The front axle of a mining truck pulls on a pin held by two upright lugs behind the bumper. This part stays one lug against sideways bending.

- Datum: the bumper's rear face, at the pin's height. The pin's axis lies across the truck, 420 mm behind that face.
- The lug is 100 mm thick and 300 mm high at its root, centred on the datum. Its outer face is free for 750 mm sideways, up to the frame rail.
- The bumper's top plate lies 130 to 150 mm above the datum, its bottom plate 160 to 180 mm below.
- The pin's head, 220 mm across, stands on the lug's outer face and must come out sideways.
- Load: 175 kN sideways on each lug at the pin, when one front wheel brakes alone.
- Two stays per lug, 120 a year. Mud and stones.

The lug alone would bend about its thin way: 175 kN x 420 mm = 73.5 kN m on 300 x 100² / 6 = 5.0e5 mm³, or 147 MPa at the weld. Two stays take most of that.

Each is a plate of S355, 30 mm thick, plasma-cut and welded along two edges. It runs 460 mm along the bumper and 360 mm along the lug.

The sloping edge drops material where the moment fades. Both tips end 30 mm wide and square, which leaves an edge to weld round.

The inner corner is cut off by 30 mm along each edge, because the lug's own weld to the bumper runs through it. With a square corner the plate couldn't seat on both faces. The long root is then 430 mm, and with half the moment it sees 36.8 kN m / (30 x 430² / 6) = 40 MPa.

The plate's thickness lets it lie between 120 and 150 mm from the pin's height. It is then close to the bumper's top or bottom plate, which backs up the pull. It also ends 60 mm short of the pin's axis, so its nearest corner lies 134 mm from that axis, and the pin's head passes with 24 mm to spare.

The model, in build123d:

```python
"""Nose gusset. Stays a front nose lug sideways, next to the bumper's top or bottom plate.

The origin is the corner between the lug's outer face and the bumper's rear face, at the middle of the plate's thickness,
135 mm above or below the pin's height. x runs along the bumper, y along the lug.
"""

from math import asin, atan2, cos, hypot, sin
from build123d import *

NOSE_GUSSET = (460, 360, 30)
SNIPE = 30  # cut off the inner corner, to clear the lug's own weld to the bumper
UP = (0, 0, 1)


def outline(nodes):
    """A sketch drawn anticlockwise round corners (x, y) and arcs (centre x, centre y, radius); a hollow arc has a negative radius."""
    nodes = [(*n, 0)[:3] for n in nodes]
    straights = []
    for (x0, y0, r0), (x1, y1, r1) in zip(nodes, nodes[1:] + nodes[:1]):
        heading = atan2(y1 - y0, x1 - x0) - asin((r1 - r0) / hypot(x1 - x0, y1 - y0))
        nx, ny = sin(heading), -cos(heading)
        straights.append(((x0 + r0 * nx, y0 + r0 * ny), (x1 + r1 * nx, y1 + r1 * ny), heading))
    with BuildSketch() as sketch:
        with BuildLine():
            for (_, _, r), (_, before, heading), (start, end, _) in zip(nodes, straights[-1:] + straights, straights):
                if r:
                    TangentArc(before, start, tangent=(cos(heading), sin(heading)))
                Line(start, end)
        make_face()
    return sketch.sketch


def plate(sketch, t, z=0, mode=Mode.ADD):
    """The sketch, t thick about the height z."""
    extrude(Pos(0, 0, z - t / 2) * sketch, t, dir=UP, mode=mode)


wide, long, t = NOSE_GUSSET
with BuildPart() as part:
    plate(outline([(SNIPE, 0), (wide, 0), (wide, t), (t, long), (0, long), (0, SNIPE)]), t)

result = part.part
```
